- Covers a drive pinion that hangs under a travelling steel saddle, against chips from below and against fingers.
- Datum: the pinion's axis at the saddle's flat underside; x along the travel, y toward the rack, z up.
- Pinion: 83 mm over its teeth, lower end at z = -48. It can be shifted 3 mm either way in y to set the mesh.
- Rack teeth begin at y = 35. The bar under the rack begins at y = 34, with its top at z = -50. The bed's top is at z = -69 from y = 10 onward. All of these slide past in x.
- The saddle offers two M6 threads at x = ±35, y = -68.
- Wood dust and dripping oil; no load but its own weight and a knock.
- 20 a year.

Four sides need closing and the rack's side must stay open, which makes a pan. I fold it from 2 mm steel sheet, laser cut and painted.

A flange lies against the saddle and takes the two M6 screws. The wall drops at y = -52, which leaves almost 10 mm to the teeth, still over 6 with the pinion shifted. The floor's upper face is at z = -56, 8 mm below the pinion. It stops at y = 30, so it passes the rack's bar with 4 mm to spare, and it clears the bed by 11.

Two flaps folded up from the floor close the ends, 57 mm from the axis. They stop about 6 mm short of the saddle, so they never fight the flange for contact. When the pinion needs a look, two screws free the guard; it is drawn away from the rack, clear of the bed, and then down.

The model, in build123d:

```python
"""Pinion guard.

Drawn as a section pulled along the travel: here x runs toward the rack, y up from the saddle's underside, and z along the travel, with the pinion's axis at x = 0, z = 55.
"""

import math
from build123d import *

CLEAR = {3: 3.4, 4: 4.5, 5: 5.5, 6: 6.6, 8: 9, 10: 11, 12: 13.5, 16: 17.5}  # ISO 273 medium
PAN_L, PAN_T, PAN_LINE, PAN_FLAPS, PAN_SCREWS = 110, 2, [(-82, -1), (-52, -1), (-52, -57), (30, -57)], (-8, 70, 51), [(-35, -68), (35, -68)]  # the pinion's guard
RIGHT = (1, 0, 0)
BACK = (0, 1, 0)
UP = (0, 0, 1)


def facing(normal, points):
    return [Location(Plane(p, z_dir=normal)) for p in points]


def holes(spots, d, depth=None):
    with Locations(*spots):
        Hole(d / 2, depth)


def plate(sketch, t):
    extrude(sketch, t, dir=UP)


def folded(line, t, r):
    """Section of a sheet whose middle follows the line, bent to an inside radius r."""
    points = [Vector(*p) for p in line]
    ways = [(b - a).normalized() for a, b in zip(points, points[1:])]
    normals = [Vector(-w.Y, w.X) for w in ways]
    sides = [n * t / 2 for n in (normals[0], *((m + n) / (1 + m.dot(n)) for m, n in zip(normals, normals[1:])), normals[-1])]
    with BuildSketch() as sketch:
        Polygon(*[p - s for p, s in zip(points, sides)], *[p + s for p, s in zip(points, sides)][::-1], align=None)
        for p, s, a, b in zip(points[1:], sides[1:], ways, ways[1:]):
            inward = s * math.copysign(1, a.cross(b).Z)
            fillet(sketch.vertices().sort_by_distance(p + inward)[0], r)
            fillet(sketch.vertices().sort_by_distance(p - inward)[0], r + t)
    return sketch.sketch


def end_flaps(length, level, flaps, t):
    """Folds a flap from each end of a section's level leg; flaps: their middle, width and rise."""
    middle, width, rise = flaps
    for z, way in ((0, -1), (length, 1)):
        line = [(z - 5 * way, level), (z + 1.5 * t * way, level), (z + 1.5 * t * way, level + rise)]
        extrude(Plane.ZY.offset(-middle) * folded(line, t, t), width / 2, dir=RIGHT, both=True)


with BuildPart() as guard:
    plate(folded(PAN_LINE, PAN_T, PAN_T), PAN_L)
    end_flaps(PAN_L, PAN_LINE[-1][1], PAN_FLAPS, PAN_T)
    holes(facing(BACK, [(v, 0, PAN_L / 2 + u) for u, v in PAN_SCREWS]), CLEAR[6], 5)

result = guard.part
```
